A carbon brace has to be tied to a wing spar at four places on each airplane, so 12,000 of these connectors are needed a year. Take the brace's outer end as the datum: the brace is a 3 mm square tube that slopes 13° down towards the fuselage and crosses the spar's line at about 10° in plan, while the wing's lower skin lies 3.5 mm above the datum and the spar, 4 high and 1 thick, stands in the 5 mm foam wing, flush with that skin. The joint is made at home by the kit's buyer, carries up to 54 N along the brace in either direction, and hangs in the airflow under the wing.

The load must go from carbon to carbon without relying on foam. A flat plate against the spar's face does that, and birch plywood 1.5 mm thick is light, glues well and can be laser cut complete.

The tongue is 36 mm long and 4 high, matching the spar. Its 144 mm² of glue sees about 0.4 MPa at 54 N. It reaches 24 mm inboard and 12 outboard of the brace's end.

Below the skin a slot 18 mm long, inclined at 13°, opens towards the fuselage. At 3.15 mm it leaves 0.15 for glue, and a 0.5 mm lead-in at its mouth guides the tube in. The tube crosses the plywood at a slight angle, so the two slot edges touch it over roughly 45 mm², or 1.2 MPa at full load. The floor of the slot sets how far out the tube goes, and 3.75 mm of wood remains below it, growing to 4 at the mouth.

The model, in CadQuery:

```python
"""Brace gusset. Its tongue lies in the wing, glued along the spar; the origin is the brace's end, x runs outboard and y down."""

import math
import cadquery as cq

SHEET = 5                                       # plain foamed polypropylene board of 40 kg/m3
FACE = SHEET / 2
PLY = 1.5                                       # birch aircraft plywood
STRIP_HIGH = 4
BRACE_SIDE = 3
BRACE_ANGLE = 13
BRACE_END_DEPTH = 6
JAW_LONG, JAW_LIP, JAW_PLAY, JAW_LEAD = 18, 4, 0.15, 0.5                        # the slots that it is glued in
GUSSET_TONGUE = (-24, 12)                       # along the spar, from the brace's end


def below(corners):
    return [(u, -v) for u, v in corners]


def jaw(floor, way):
    """Corners round a brace's slot, from the upper lip to the lower; the slot opens outboard (1) or inboard (-1)."""
    half, mouth, slant = (BRACE_SIDE + JAW_PLAY) / 2, floor + way * JAW_LONG, math.radians(BRACE_ANGLE)
    lip = [(mouth, half + JAW_LIP), (mouth, half + JAW_LEAD), (mouth - way * JAW_LEAD, half), (floor, half)]
    return [(u * math.cos(slant) + v * math.sin(slant), v * math.cos(slant) - u * math.sin(slant)) for u, v in below(lip) + lip[::-1]]


(inner, outer), skin = GUSSET_TONGUE, FACE - BRACE_END_DEPTH
nose = (JAW_LIP, BRACE_SIDE / 2 + JAW_LIP - 1)

gusset = (
    cq.Workplane("XY")
    .polyline([(outer, skin), (outer, skin - STRIP_HIGH), (inner, skin - STRIP_HIGH), (inner, skin), *jaw(0, -1)[1:], nose])
    .close()
    .extrude(PLY)
    .edges("|Z and <Y")
    .fillet(1)
    .edges(cq.selectors.NearestToPointSelector((*nose, PLY / 2)))
    .fillet(3)
)

result = gusset
```
